- Joins a bought three-finger hand to a robot's tool flange.
- Datum: the flange's tool face, z = 0, hand side positive; angles from the flange's pin.
- Flange: 80 mm outside, with at least 2 mm of its rim free below the face; four M6 threads on a 63 mm circle at 45°, 135°, 225° and 315°; a 6 mm pin at 0° stands 8 mm proud.
- Hand: a bore of 84 mm, 12 mm deep, slides over the adapter. Four M4 countersunk screws come in radially through its wall at z = 7, at 22.5°, 112.5°, 202.5° and 292.5°.
- A twelve-way plug and its slack pass through the middle, 30 mm across.
- Load: 10 kg with the hand, centred 150 mm out. The adapter moves with the arm, so its weight counts as payload.
- Indoors; 400 a year.

Weight here comes off the payload, so the adapter is 6061 aluminium. It is turned because it only has to centre one round fit inside another: an 80.04 mm recess over the flange and an 83.96 mm outside for the hand. Between them a lip about 2 mm thick and 2 mm long remains.

The hand covers the whole front, so the M6 heads must disappear. Counterbores 11 mm across and 8 mm deep leave 4 mm under the heads, and an M6 × 12 screw then has 8 mm of thread in the flange.

The load's moment is 10 × 9.81 × 0.15 = 15 N m, or about 175 N across the 84 mm fit. Four radial M4 threads, 8 mm deep, keep the hand on. They lie 22.5° from the M6 counterbores and miss them by about 5 mm. The 32 mm bore passes the plug, and a 6.1 mm hole takes the pin.

CAD program (CadQuery, mm):

```python
"""Hand adapter."""

import math
import cadquery as cq

LEAD_IN = 0.5
EDGE_BREAK = 0.4  # on the lip's outer edge, which stays bare and which people touch
SLIP = 0.04  # off the outside diameter, and added to the recess's
PITCH = {2.5: 0.45, 3: 0.5, 4: 0.7, 5: 0.8, 6: 1, 10: 1.5}
CLEARANCE = {2.5: 2.7, 3: 3.4, 4: 4.5, 5: 5.5, 6: 6.6, 10: 11}
PILOT = 2  # depth of the registers
TOOL_D = 80
TOOL_PCD = 63


def polar(radius, angle, z=0):
    return (radius * math.cos(math.radians(angle)), radius * math.sin(math.radians(angle)), z)


def bolt_ring(pcd, angles):
    return [polar(pcd / 2, angle) for angle in angles]


def tap(body, points, d, depth, on):
    """Blind threads, drilled three pitches deeper."""
    return (
        body.copyWorkplane(cq.Workplane(on))
        .pushPoints(points)
        .cboreHole(d - PITCH[d], d, depth, depth + 3 * PITCH[d])
    )


TOOL_SCREWS = bolt_ring(TOOL_PCD, angles=(45, 135, 225, 315))
TOOL_PINS = bolt_ring(TOOL_PCD, angles=(0, 180))
ADAPTER_D = 84
ADAPTER = 12
ADAPTER_SEATS = [
    cq.Plane(origin=polar(ADAPTER_D / 2, angle, ADAPTER / 2 + 1), xDir=(0, 0, 1), normal=polar(1, angle))
    for angle in (22.5, 112.5, 202.5, 292.5)
]
ADAPTER_THREADS = [([(0, 0)], 4, 8, seat) for seat in ADAPTER_SEATS]


def adapter_profile():
    """The section from its outside and inside contours, both with z rising."""
    r, pilot = (ADAPTER_D - SLIP) / 2, (TOOL_D + SLIP) / 2
    outside = [(r - EDGE_BREAK, -PILOT), (r, EDGE_BREAK - PILOT), (r, ADAPTER - LEAD_IN), (r - LEAD_IN, ADAPTER)]
    inside = [
        (pilot + LEAD_IN, -PILOT),
        (pilot, LEAD_IN - PILOT),
        (pilot, 0),
        (16, 0),
        (16, ADAPTER - LEAD_IN),
        (16 + LEAD_IN, ADAPTER),
    ]
    return outside + inside[::-1]


top = cq.Workplane("XY", origin=(0, 0, ADAPTER))
adapter = (
    cq.Workplane("XZ")
    .polyline(adapter_profile())
    .close()
    .revolve(360, (0, 0, 0), (0, 1, 0))
    .copyWorkplane(top)
    .pushPoints(TOOL_SCREWS)
    .cboreHole(CLEARANCE[6], 11, 8)
    .copyWorkplane(top)
    .pushPoints(TOOL_PINS[:1])
    .hole(6.1)
)
for group in ADAPTER_THREADS:
    adapter = tap(adapter, *group)

result = adapter
```
